A turning magazine holds 24 slot wedges, and 24 long pushers reach into it from behind. The pushers move and turn together with a square steel tube on the same axis. The tube has to turn with the magazine, yet slide freely through it. This part joins the two.

- The magazine's rear end has a pocket 74 in diameter and 35 deep. Its floor has a 50 mm hole and two M5 threads, 13 deep, opposite each other on a radius of 30. The part may not stand out of the pocket.
- The tube is 34.925 square, with corners of 5 mm radius. It slides 500 mm each way for every stator.
- At rest the tube's front end is 25 mm inside the pocket. Its last 12 mm are a bronze nose of the same square.
- The magazine turns in steps of 15 degrees, up to 135 a minute, only while the tube is at rest.
- The pushers' own tracks set the tube's exact angle, so the joint must not force it.
- Grease is rare here. 60 machines a year, one each.

A square hole on a square tube turns it and lets it slide, with no key or spline to cut along the tube. The part is a bronze ring in the magazine's pocket. Bronze runs on the steel tube with little grease, and it is the piece that wears and can be replaced.

The hole is 35.325 square, 0.2 mm clear on each side. That lets the tube twist about 0.2 / 12.5 = 0.016 rad, or 0.9 degrees, either way, so the pushers can follow their tracks. Its corners have a 5 mm radius, which a 10 mm cutter leaves.

The ring fills the pocket's 35 mm, and 25 of that grips the tube at rest, when the magazine turns. The outside is 73.8, so the ring can shift 0.1 mm to centre on the tube before it is tightened.

Two M5 screws sit opposite flats of the square, where 7.6 mm of metal remains between the square and their counterbores. Opposite the corners it would be 2.3. The heads are sunk 6 mm.

The model, in build123d:

```python
"""Magazine coupling."""

import math
from build123d import *

Z = Vector(0, 0, 1)
ADD = Mode.ADD
CUT = Mode.SUBTRACT


def sin(angle):
    return math.sin(math.radians(angle))


def cos(angle):
    return math.cos(math.radians(angle))


def both(half, middle=0):
    return middle - half, middle + half


def rect(xs, ys, r=0):
    return [(xs[0], ys[0], r), (xs[1], ys[0], r), (xs[1], ys[1], r), (xs[0], ys[1], r)]


def polar(r, angle, centre=(0, 0)):
    return centre[0] + r * cos(angle), centre[1] + r * sin(angle)


def ring(r, count, start=0, centre=(0, 0)):
    return [polar(r, start + 360 * k / count, centre) for k in range(count)]


def level(points, z):
    return [(x, y, z) for x, y in points]


def spot(point, way=Z, across=None):
    """A place whose z points that way, and whose x points across."""
    return Location(Plane(point, x_dir=across, z_dir=way))


CLEAR = {3: 3.4, 4: 4.5, 5: 5.5, 6: 6.6, 8: 9, 10: 11, 12: 13.5}
COUNTERBORE = {3: 6, 4: 8, 5: 9.5, 6: 11, 8: 14, 10: 17, 12: 19}
COUPLING_D, COUPLING_L, COUPLING_SCREWS = 74, 35, ring(30, 2)
HOLLOW = 34.925
HOLLOW_PLAY = 0.4


def sketch(corners):
    """A face through (x, y) or (x, y, radius) corners."""
    with BuildSketch(mode=Mode.PRIVATE) as face:
        Polygon(*[c[:2] for c in corners], align=None)
        for x, y, radius in (c for c in corners if len(c) > 2 and c[2]):
            fillet(face.vertices().sort_by_distance((x, y, 0))[0], radius)
    return face.sketch


def raise_face(face, start, end, plane=Plane.XY, mode=ADD):
    extrude(plane.offset(start) * face, end - start, dir=plane.z_dir, mode=mode)


def prism(corners, start, end, plane=Plane.XY, mode=ADD):
    raise_face(sketch(corners), start, end, plane, mode)


def block(xs, ys, zs, mode=ADD, r=0):
    prism(rect(xs, ys, r), *zs, mode=mode)


def turned(profile, place=Location(), mode=ADD):
    """Revolves (radius, z) corners about the z axis of the place."""
    revolve(place * (Plane.XZ * sketch(profile)), Axis(place.position, place.z_axis.direction), mode=mode)


def barrel(d, start, end, edge=0.5, hole=0):
    """A round on the z axis with chamfered ends."""
    r = d / 2
    turned([(hole / 2, start), (r - edge, start), (r, start + edge), (r, end - edge), (r - edge, end), (hole / 2, end)])


def peg(d, points, way, length, mode=ADD):
    with Locations(*[spot(p, way) for p in points]):
        Cylinder(d / 2, length, align=(Align.CENTER, Align.CENTER, Align.MIN), mode=mode)


def drill(d, points, way, depth):
    peg(d, points, way, depth, CUT)


def sink(m, points, way, through, depth=0):
    """Counterbored clearance holes for cap screws."""
    drill(CLEAR[m], points, way, through)
    drill(COUNTERBORE[m], points, way, depth or m + 1)


with BuildPart() as coupling:
    barrel(COUPLING_D - 0.2, 0, COUPLING_L)
    block(both((HOLLOW + HOLLOW_PLAY) / 2), both((HOLLOW + HOLLOW_PLAY) / 2), (0, COUPLING_L), CUT, 5)
    sink(5, level(COUPLING_SCREWS, 0), Z, COUPLING_L)

result = coupling.part
```
